This plate is the deck of a racing quadcopter: it closes the clamp on four arms from above and carries the electronics and the pilot's camera. A thousand are needed a year.

From the craft's centre, nose towards −y:
- Posts stand at (±20, ±22), with M3 screws from below.
- M3 screws at (±15.25, ±15.25) rise from below and go on up through the circuit boards. They must clamp the arms here, whether or not the boards are fitted.
- Arms 10 mm wide leave under the posts at 44° to the x axis; each motor lifts 11 N, 80.6 mm beyond its post.
- Two camera cheeks stand on tabs 1.5 × 4.2 mm at (±10.75, −28.5). Forward of y = −36.5 they hang below the deck.
- Two 3.4 mm battery leads need an anchor against tugs at y = 30.
- A 16 mm strap crosses at y = 0, where the deck may be 38 mm wide.
- Weight matters.

Besides clamping, the deck must hold threads, cheeks and leads, and all of that fits in one flat outline. I rout it from 2 mm aluminium 7075-T6 and anodise it.

Ears run 4.5 mm past each post along the arms. At the inner screws, the deck needs threads of its own, so that the arms stay clamped with the boards off. Self-clinching M3 nuts wouldn't hold there: 7075-T6 is about 87 HRB, where steel clinch nuts need 80 or less, and the holes' centres lie 4.0 mm from the plate's edge, where the nuts need 4.8 mm. So the four holes are M3 threads in the plate itself, drilled 2.5 mm and tapped right through. Four turns in this alloy strip at about 3.5 kN, twice the pull of an M3 screw tightened to 1 N m. I ask for screws threaded up to the head, since a plain shank would jam in the deck. The spacers under the boards stand on the plate, with no nuts' heads 1.5 mm high between, so I ask their designer to make them 4.5 mm high instead of 3 mm.

The nose ends at y = −35.5, 1 mm behind the hanging part of the cheeks. Its two slots, 1.7 × 5.4 mm, take the tabs with 0.2 mm of side play.

At the tail a tongue 14 mm wide runs back to y = 35. Both leads lie on it under a cable tie, and its end flares to nearly 16 mm so that the tie can't slip off. A tug then loads the plate and not the solder.

The sides are 36 mm apart for the strap. A 24 × 24 mm central window saves about 3 g, and a smaller one lightens the nose.

The part in FreeCAD (millimetres):

```python
"""Main plate."""

import math
import FreeCAD as App
import Part
from FreeCAD import Vector

POST_X, POST_Y = 20, 22
STACK_XY = 15.25  # 30.5 x 30.5 flight stack pattern, M3
M3_CLEAR = 3.2
ROTORS = {"front left": (1, -1, 1, 36, -4), "front right": (-1, -1, -1, 26, -18), "rear right": (-1, 1, 1, 111, 34), "rear left": (1, 1, -1, 73, 6)}
CORNERS = [r[:2] for r in ROTORS.values()]
PLATE_T = 2
ARM_ROOT_W = 10
DECK_X, DECK_Y, DECK_EAR, DECK_NOSE = 18, 18, 4.5, -35.5
DECK_WINDOW = 12
DECK_VENT = 24
VENT_R = 4
TONGUE_X, TONGUE_Y, TONGUE_FLARE, LEAD_TIE_Y = 7, 35, 1.5, 30  # the battery leads are tied to it
STACK_DRILL = 2.5  # for M3 threads, tapped right through
TIE_W = 2
CHEEK_T = 1.5
CHEEK_GAP = 20
TAB_Y = -28.5
TAB_SLOT_L = 5.4
TAB_SLOT_W = 1.7


def rounded(points):
    """A flat outline through (x, y, corner radius)."""
    corners = []
    for i, (x, y, radius) in enumerate(points):
        p = Vector(x, y, 0)
        before = (Vector(*points[i - 1][:2], 0) - p).normalize()
        after = (Vector(*points[(i + 1) % len(points)][:2], 0) - p).normalize()
        half_angle = before.getAngle(after) / 2
        trim = radius / math.tan(half_angle)
        middle = (before + after).normalize() * (radius / math.sin(half_angle) - radius)
        corners.append((p + before * trim, p + middle, p + after * trim))
    edges = []
    for i, (start, middle, end) in enumerate(corners):
        edges.append(Part.LineSegment(corners[i - 1][2], start).toShape())
        edges.append(Part.Arc(start, middle, end).toShape())
    return Part.Face(Part.Wire(edges))


def both_sides(half):
    """The points of an outline's right half, and their mirror images."""
    return half + [(-x, y, r) for x, y, r in reversed(half) if x]


def square_of(x, y):
    return [(sx * x, sy * y) for sx, sy in CORNERS]


def deck_ear(sy):
    """Where a clamp plate runs out along an arm: from the side, round the post, to the end edge."""
    out, half = DECK_EAR * math.sqrt(0.5), ARM_ROOT_W / 2 * math.sqrt(0.5)
    side, end = (POST_X + out + half, POST_Y + out - half), (POST_X + out - half, POST_Y + out + half)
    points = [(DECK_X, side[1] - side[0] + DECK_X, 6), (*side, 3), (*end, 3), (end[0] - end[1] + DECK_Y, DECK_Y, 6)]
    return [(x, sy * y, r) for x, y, r in points]


def rounded_rectangle(y, length, width, radius):
    """A rectangle centred on (0, y)."""
    return rounded(both_sides([(length / 2, y + width / 2, radius), (length / 2, y - width / 2, radius)]))


def tab_slot(x, y):
    """A slot along Y, centred on (x, y)."""
    r, h = TAB_SLOT_W / 2, (TAB_SLOT_L - TAB_SLOT_W) / 2
    a, b = Vector(x + r, y - h, 0), Vector(x + r, y + h, 0)
    c, d = Vector(x - r, y + h, 0), Vector(x - r, y - h, 0)
    return Part.Face(Part.Wire([
        Part.LineSegment(a, b).toShape(),
        Part.Arc(b, Vector(x, y + h + r, 0), c).toShape(),
        Part.LineSegment(c, d).toShape(),
        Part.Arc(d, Vector(x, y - h - r, 0), a).toShape(),
    ]))


TAB_SLOTS = [(side * (CHEEK_GAP + CHEEK_T) / 2, TAB_Y) for side in (1, -1)]

nose = [(15, -26, 1.6), (13, DECK_NOSE, 2)]
x, y, _ = deck_ear(1)[-1]
tongue = [(TONGUE_X + TONGUE_FLARE, TONGUE_Y, 1), (TONGUE_X, LEAD_TIE_Y + TIE_W, 1.6), (TONGUE_X, y - x + TONGUE_X, 1.6)]
up = Vector(0, 0, PLATE_T)
plate = rounded(both_sides(tongue + deck_ear(1)[2::-1] + deck_ear(-1)[:3] + nose)).extrude(up)

holes = [Part.makeCylinder(M3_CLEAR / 2, PLATE_T, Vector(px, py, 0)) for px, py in square_of(POST_X, POST_Y)]
holes += [Part.makeCylinder(STACK_DRILL / 2, PLATE_T, Vector(px, py, 0)) for px, py in square_of(STACK_XY, STACK_XY)]
holes += [tab_slot(px, py).extrude(up) for px, py in TAB_SLOTS]
holes.append(rounded_rectangle(TAB_Y + 2, DECK_WINDOW, DECK_WINDOW - 2, 3).extrude(up))
holes.append(rounded_rectangle(0, DECK_VENT, DECK_VENT, VENT_R).extrude(up))

result = plate.cut(holes)
Part.show(result)
```
